Background: at the outer end of each drone boom, a motor carrier sits on the tube and this lower half clamps it there. Datum: the boom's axis, at the carrier's inner end.

- Boom: laminate tube, 13.5 mm outside, 1 mm wall. It must be gripped but not crushed, however hard the screws are tightened.
- The carrier's clamping part is 18 mm long, with a 13.6 mm half-bore and a flat joint face at axis height. At the tail, the carrier beyond it reaches 5 mm below the axis, so the cap must end short of 18 mm.
- Two M3 screws come down through it, 9 mm along and 12 mm either side, and end 5 mm below the axis.
- Leg plates stand on both sides, inner faces 32 mm apart.
- Loads: 30 N lifting the carrier in a landing; 8 N of thrust, 59 mm beyond the clamp's middle.
- 1,500 a year, outdoors.

The loads are small, so the danger is the screwdriver. The cap therefore limits its own squeeze. A heel 7.5 mm wide along each side edge stands 0.25 mm off the carrier. Tightening uses 0.1 mm to close the clearance and 0.15 mm to squeeze the tube. Then the heels land. Between the heels the face lies 0.5 mm back.

The heels are so wide because each screw must pull on the middle of its heel; further tightening then presses the heel on the carrier and no longer bends the arch. With heels only 1.5 mm wide, the screws would pull 2.25 mm inside their inner edges and still bend it: at 1 kN a screw, which takes about 0.6 N m, by up to 0.15 mm, as much again as the squeeze intended.

A solid arch of 9 mm radius leaves 2.2 mm of metal over the 13.6 mm bore. The wings carry the M3 threads, 4.75 mm long through the heels, so no nuts are needed between the legs. At 31.5 mm wide and 17.5 mm long, the cap clears both leg plates and stays within the carrier's clamping part.

It is milled from 6061-T6 flat bar, tumbled and anodised. At 1,500 a year a casting die would be hard to repay, and the bore would still need machining.

The part in build123d (millimetres):

```python
"""Clamp cap, drawn upside down: the origin is the brief's datum, x runs outward along the boom and +z points down, away from the carrier."""

from build123d import *

BOOM_D = 13.5
BORE = BOOM_D + 0.1
LEAD_IN = 0.4
CLAMP_L, CLAMP_W, CLAMP_T, ARCH_R, ARCH_BLEND = 18, 32, 5, 9, 3
CAP_L, CAP_W, CAP_GAP = 17.5, 31.5, 0.5
CAP_SQUEEZE = 0.15  # the cap is drawn so much further once it touches the boom
CAP_HEEL_W, CAP_HEEL_GAP = 7.5, BORE - BOOM_D + CAP_SQUEEZE  # then its heels, centred on the screws, land on the carrier
CLAMP_SCREW_Y = 12
LOW = (Align.CENTER, Align.CENTER, Align.MIN)
SIDES = (1, -1)
CLAMP_SCREWS = [(CLAMP_L / 2, side * CLAMP_SCREW_Y) for side in SIDES]


def clamp_section(width=CLAMP_W, floor=0):
    """Across the boom: two flat wings and the arch between them."""
    with BuildSketch() as sketch:
        Circle(ARCH_R)
        Rectangle(width, 2 * CLAMP_T)
        split(bisect_by=Plane.XZ.offset(-floor), keep=Keep.BOTTOM)
        fillet(sketch.vertices().filter_by(lambda v: abs(v.X) < ARCH_R and abs(v.Y - CLAMP_T) < 0.01), ARCH_BLEND)
    return Plane.YZ * sketch.sketch


def boom_seat(start, length):
    """The boom's bore along +x, with a lead-in at its mouth."""
    with Locations(Plane.YZ.offset(start)):
        Cylinder(BORE / 2, length, align=LOW, mode=Mode.SUBTRACT)
        Cone(BORE / 2 + LEAD_IN, BORE / 2, LEAD_IN, align=LOW, mode=Mode.SUBTRACT)


start = (CLAMP_L - CAP_L) / 2
with BuildPart() as cap:
    extrude(Pos(start, 0) * clamp_section(CAP_W, CAP_HEEL_GAP), CAP_L)
    Box(CLAMP_L, CAP_W - 2 * CAP_HEEL_W, CAP_GAP, align=(Align.MIN, Align.CENTER, Align.MIN), mode=Mode.SUBTRACT)
    boom_seat(start, CAP_L)
    with Locations(*CLAMP_SCREWS):
        Hole(3 / 2)

result = cap.part
```
